At the rear of a wooden toy locomotive, wagons hook on. Design the piece they hook to. Measure from the chassis' flat rear face, on the axis of its hole.

- The hole is 10 mm across and 27.4 mm deep, with a conical drill point 3 mm deeper. It lies level, 27 mm above the floor.
- A level 3 mm screw crosses the hole's axis 12 mm in, and must pass through this piece.
- A wagon's upright fork plate, 8 mm thick and 30 mm wide with a 12 mm slot open at the bottom, drops on close behind the chassis. It must swing 10° each way and not slip off rearward. Cord loops are used too.
- 90 N may act at the free end in any direction.
- The toy may fall from 850 mm. This piece would choke a child if it broke off.
- Yearly quantity: 5,000.

The fork sets the neck. At 9.9 mm the plate swings about 13° on the straight part; at 11 mm, only about 7°. Behind the neck the piece flares to a 20 mm knob, which the slot cannot pass. It stands out 35 mm.

I turn it from beech rod, grain along the axis, with the tenon in one piece. The tenon is 28 mm long, so it stops in the drill point, and a 3.3 mm cross hole then lines up with the screw. Pressed glue flutes cover the inner 22 mm only. The first 6 mm stay plain, because the peg bends most at the mouth of the hole.

Sideways, 90 N at the knob gives 90 × 29.5 / 95 mm³ = 28 MPa. The neck should break at about 340 N, and a tail-first fall can exceed that. It is the price of the fork's swing, and samples must be drop-tested and tried with a wagon. Three shallow rings decorate the neck.

The part in CadQuery (millimetres):

```python
"""Coupling peg."""

import math
import cadquery as cq

GLUE = 0.1  # play of a glued tenon or peg
KNURL_DEPTH, KNURL_R, KNURL_PITCH = 0.25, 0.8, 2  # flutes pressed into every tenon and peg, which hold glue and let air out
LEAD_IN = 1  # chamfer of a tenon or peg
COUPLING_L = 35
KNOB_D = 20
KNOB_R = 5.5
FLARE = 19
STEM_D, STEM_BLEND = 10, 12
RINGS, RING_R, RING_DEPTH = (5.5, 8, 10.5), 1.5, 0.3
COUPLING_TENON, COUPLING_FLUTES = 28, 22  # the flutes stop short of the mouth, where the peg bends most
SCREW_X = 12
CLEAR_D = 3.3


def glue_flutes(plane, d):
    """The flutes round a tenon, seen from its end."""
    count = 4 * round(math.pi * d / KNURL_PITCH / 4)
    return plane.polarArray(d / 2 - KNURL_DEPTH + KNURL_R, 180 / count, 360, count).circle(KNURL_R)


def coupling_blank():
    stem = (STEM_D - GLUE) / 2
    flare = math.radians(FLARE)
    knob_x, knob_y = KNOB_R - COUPLING_L, KNOB_D / 2 - KNOB_R

    def knob(angle):
        a = math.radians(angle)
        return knob_x + KNOB_R * math.cos(a), knob_y + KNOB_R * math.sin(a)

    top_x, top_y = knob(90 - FLARE)
    flare_x = top_x + (top_y - stem) / math.tan(flare)  # where the flare would meet the stem
    blend = STEM_BLEND * math.tan(flare / 2)
    return (
        cq.Workplane("XY")
        .moveTo(-COUPLING_L, 0)
        .lineTo(-COUPLING_L, knob_y)
        .threePointArc(knob(180 - (90 + FLARE) / 2), (top_x, top_y))
        .lineTo(flare_x - blend * math.cos(flare), stem + blend * math.sin(flare))
        .tangentArcPoint((flare_x + blend, stem), relative=False)
        .lineTo(COUPLING_TENON - LEAD_IN, stem)
        .lineTo(COUPLING_TENON, stem - LEAD_IN)
        .lineTo(COUPLING_TENON, 0)
        .close()
        .revolve(360, (0, 0, 0), (1, 0, 0))
    )


peg = coupling_blank()
for x in RINGS:
    ring = (
        cq.Workplane("XY")
        .moveTo(-x, STEM_D / 2 - RING_DEPTH + RING_R)
        .circle(RING_R)
        .revolve(360, (0, 0, 0), (1, 0, 0))
    )
    peg = peg.cut(ring)

flutes = glue_flutes(
    cq.Workplane("YZ", origin=(COUPLING_TENON, 0, 0)), STEM_D - GLUE
).extrude(-COUPLING_FLUTES)
screw_hole = (
    cq.Workplane("XZ", origin=(SCREW_X, 0, 0))
    .circle(CLEAR_D / 2)
    .extrude(STEM_D, both=True)
)

result = peg.cut(flutes).cut(screw_hole)
```
